- Holds the left track's gearmotor on a mower frame; 300 a year.
- Datum: the output axis, on the face where the reducer's flange seats from inboard.
- Reducer: 60 mm pilot, 115 mm flange, four M8 on a 96 mm circle at 45°. Its body, taller than the flange, starts 95 mm inboard.
- Frame, ahead: an upright plate, its rear face 154 mm ahead of the axis, from 8 mm below to 72 mm above it, and from 80 mm inboard to 6 mm outboard.
- Frame, above: a 50 x 30 mm block with its lower face 72 mm up, centred 20 mm ahead and 57 mm inboard.
- Outboard: the turning sprocket hub starts at 8 mm. The track's running face passes 84 mm above the axis; its horns hang to 66 mm above it, from 10 mm outboard.
- Load: 90 N m peak, with 942 N of track pull acting 31 mm outboard.
- Mud and water reach it.

The flange needs a flat upright face, while the frame offers one joint ahead and one above and inboard. One folded plate reaches both, so I cut it by laser from 6 mm S235 and bend it once.

The upright part is 6 mm thick because the hub starts 8 mm out, which leaves 2 mm of running clearance. Below the axis it ends in a 64 mm radius. That backs the whole 57.5 mm flange radius and leaves 11.5 mm of steel outside each 9 mm screw hole. The pilot hole is 60.4 mm.

At 72 mm height the plate folds inboard into a shelf that meets the block and stops 15 mm short of the reducer's body. The shelf also stiffens the plate against the 942 × 0.031 = 29 N m that the track's pull puts on the flange. The front edge butts squarely on the upright frame plate for welding.

The part in OpenSCAD (millimetres):

```openscad
// Left motor bracket.

$fn = 180;

POST_X = [-80, 295];
POST_LONG = 50;
BRACKET_T = 6;
BRACKET_BEND = 8;
BRACKET_TOP = 240;
BRACKET_LOW = 160;
BRACKET_OUT = 378;
BRACKET_IN = 292;
BRACKET_REAR = 505;
BRACKET_NOSE = 64;
SPROCKET_X = 480;
SPROCKET_Z = 168;
FLANGE_BOLT_R = 48;
FLANGE_PILOT = 60;
CLEAR_M8 = 9;

BRACKET_FRONT = POST_X[1] + POST_LONG / 2 + BRACKET_T;
BRACKET_FACE = BRACKET_OUT - BRACKET_T;

top = BRACKET_TOP - SPROCKET_Z;
low = BRACKET_LOW - SPROCKET_Z;
front = BRACKET_FRONT - SPROCKET_X;
rear = BRACKET_REAR - SPROCKET_X;

function arc(centre, r, from, to, steps = 48) =
    [for (i = [0 : steps])
        let (a = from + (to - from) * i / steps)
        centre + r * [cos(a), sin(a)]];

// The section of the bent sheet, with y across and z up.
module folded(thickness, bend) {
    reach = BRACKET_FACE - BRACKET_IN;
    bottom = -BRACKET_NOSE - 1;
    centre = [bend, top - thickness - bend];
    polygon(concat(
        [[0, bottom]],
        arc(centre, bend, 180, 90),
        [[reach, top - thickness], [reach, top]],
        arc(centre, bend + thickness, 90, 180),
        [[-thickness, bottom]]
    ));
}

// The bracket seen from the side, with its motor holes.
module outline() {
    difference() {
        union() {
            circle(BRACKET_NOSE);
            translate([front, low])
                square([rear - front, top + 1 - low]);
        }
        circle(FLANGE_PILOT / 2 + 0.2);
        for (a = [45 : 90 : 315])
            rotate(a)
                translate([FLANGE_BOLT_R, 0])
                    circle(CLEAR_M8 / 2);
    }
}

intersection() {
    translate([front, 0, 0])
        rotate([90, 0, 90])
            linear_extrude(BRACKET_NOSE + 1 - front)
                folded(BRACKET_T, BRACKET_BEND);
    rotate([90, 0, 0])
        linear_extrude(2 * (BRACKET_OUT - BRACKET_IN), center = true)
            outline();
}
```
